One wall of a low electrical cabinet faces the machine that it serves. The wall is 650 mm high, between the cabinet's floor and top, and runs 792 mm from the inside of the shut door to the edge of the rear shell. Positions are from the door end and the bottom. All cables cross to the machine through a 76 x 60 mm port at (290, 607). Two rubber mounts on the machine, held by M8 screws at (195, 350) and (725, 350), keep the cabinet from tipping. Inside, a plate with about 17 kg of electrics hangs on four welded bosses, 530 x 476 mm apart about (515, 297), and a cable duct needs M5 threads at (415, 607) and (715, 607). An earth point is needed at (195, 102). 40 a year.

The wall joins the rest of the cabinet by welding, so it is a plain 2 mm DC01 panel, cut by laser and folded, and coated with the whole cabinet.

Lips of 25 mm turn inward at top and bottom. They stiffen the sheet that carries the 17 kg plate and give floor and top something to be welded to. They stop 40 mm before the door end. There the sheet is flat and trimmed to 642 mm in height, and its bare edge is what the door shuts against.

The port is cut with 10 mm corner radii, for a snap-in edge frame that protects the cables. Two 9 mm holes take the M8 screws of the mounts. The duct's threads are M5 clinch nuts, since 2 mm of sheet would hold only two and a half turns. A 6 mm hole takes a press-in earth stud.

The model, in CadQuery:

```python
"""Cabinet side.

Drawn in the cabinet's coordinates: y runs to the rear from -159 at the door end, z runs up from the wall's bottom, and the
face toward the machine is at x = 560. The openings are given in the machine's y and z, which are 205 and 38 more than the
brief's positions.
"""

import cadquery as cq

SHEET = 2
BEND_R = 2
LIP = 25
PORT_Y, PORT_Z, PORT_W, PORT_H = 495, 645, 76, 60  # cable way from the cabinet
STAY_YS = (400, 930)
STAY_Z = 388
CABINET_Y, CABINET_Z, CABINET_W, CABINET_D, CABINET_H = 364, 38, 560, 663, 650
NOSE = 161
JAMB_Y = -120
SIDE_SEAM = 30
CLEARANCE = {3: 3.4, 4: 4.5, 5: 5.5, 6: 6.6, 8: 9, 10: 11, 12: 13.5, 16: 17.5}
CLINCH = {3: (4.2, 6.3, 1.5), 4: (5.4, 7.9, 2), 5: (6.4, 8.7, 2), 6: (8.7, 11, 4)}  # self-clinching nuts: shank, body, height
STUD_D = 6

# The wall toward the machine
bend = BEND_R + SHEET
back_y = CABINET_D - SIDE_SEAM
lipped = (
    cq.Workplane("XZ", origin=(0, back_y - 1, 0))
    .moveTo(CABINET_W - LIP, 0)
    .lineTo(CABINET_W - bend, 0)
    .tangentArcPoint((bend, bend))
    .lineTo(CABINET_W, CABINET_H - bend)
    .tangentArcPoint((-bend, bend))
    .lineTo(CABINET_W - LIP, CABINET_H)
    .lineTo(CABINET_W - LIP, CABINET_H - SHEET)
    .lineTo(CABINET_W - bend, CABINET_H - SHEET)
    .tangentArcPoint((BEND_R, -BEND_R))
    .lineTo(CABINET_W - SHEET, bend)
    .tangentArcPoint((-BEND_R, -BEND_R))
    .lineTo(CABINET_W - LIP, SHEET)
    .close()
    .extrude(back_y - JAMB_Y - 2)
)
front_y = SHEET - NOSE  # the door shuts against this edge
sheet = cq.Workplane("XY", origin=(CABINET_W - SHEET, front_y, bend)).box(
    SHEET, back_y - front_y, CABINET_H - 2 * bend, centered=False
)
side = sheet.union(lipped)

# Openings, placed in the machine's y and z
face = cq.Workplane("YZ", origin=(CABINET_W - SHEET, -CABINET_Y, -CABINET_Z))
port = face.center(PORT_Y, PORT_Z).rect(PORT_W, PORT_H).extrude(SHEET).edges("|X").fillet(10)
stud_hole = face.pushPoints([(400, 140)]).circle(STUD_D / 2).extrude(SHEET)
stay_holes = face.pushPoints([(y, STAY_Z) for y in STAY_YS]).circle(CLEARANCE[8] / 2).extrude(SHEET)
duct_holes = (
    face.pushPoints([(770 - 300 / 2, PORT_Z), (770 + 300 / 2, PORT_Z)])
    .circle(CLINCH[5][0] / 2)
    .extrude(SHEET)
)

result = side.cut(port).cut(stud_hole).cut(stay_holes).cut(duct_holes)
```
